A hanging arm swings 8 degrees each way to lay a water hose evenly on a reel. This is the arm's pivot.

- It turns on a fixed 12 mm pin between two flat faces 70 mm apart.
- A flanged plastic bush sits in each end: 14 mm outside, flange 20 mm in diameter and 1 mm thick.
- The arm is a steel tube of 50 x 20 x 2 mm. It crosses the pivot with its 20 mm side along the pin, centred 14 mm from the rear face, and leans 3 degrees from square.
- The hose pulls sideways with up to 380 N, 785 mm below the pin. A link 160 mm to the side holds against it with 1.9 kN.
- At most six swings a minute, in spray.
- 30 a year.

The length follows from the gap: 70 mm less two 1 mm flanges and 0.3 mm of play at each end leaves 67.4 mm. Using the whole gap sets the bushes as far apart as possible, which steadies a long arm.

Link and hose together load the pivot with about 1.9 kN. The wall needs little for that, so the outside diameter is 19.9 mm round a 14 mm bore, just under 3 mm of steel. It slips through a 20 mm hole in the arm, and that hole takes up the lean, so the hub stays a plain turned part.

S235 matches the arm and welds to it without trouble. I turn it from bar with the bore 0.3 mm under size, and ream it to 14 mm for the bushes once the hub is welded in: the arm's rear weld lies over a bush, and its heat draws the bore in. The ends have small chamfers inside and out, to lead the bushes in. It is powder-coated with the arm, with the bore plugged to keep the powder off the bushes' seats. That leaves the bore bare, so it is greased all through before the bushes are pressed in, to keep the spray from rusting it.

CAD program (CadQuery, mm):

```python
"""Guide hub."""

import cadquery as cq

T30 = (30, 30, 2)
BUSH_FLANGE, END_PLAY = 1, 0.3  # of a flanged bush
GUIDE_PIN_L = 100
GUIDE_GAP = GUIDE_PIN_L - T30[0]


def spin(*corners):
    """Revolves an outline of (diameter, z) corners about z."""
    return (
        cq.Workplane("XZ")
        .polyline([(d / 2, z) for d, z in corners])
        .close()
        .revolve(360, (0, 0, 0), (0, 1, 0))
    )


def mirrored(corners):
    """The outline of a piece that is the same at both ends, from the corners of its +z half."""
    return [(d, -z) for d, z in corners[::-1]] + corners


gap = GUIDE_GAP

end = gap / 2 - BUSH_FLANGE - END_PLAY
hub = spin(*mirrored([(19.9, end - 0.5), (18.9, end), (15, end), (14, end - 0.5)]))

result = hub
```
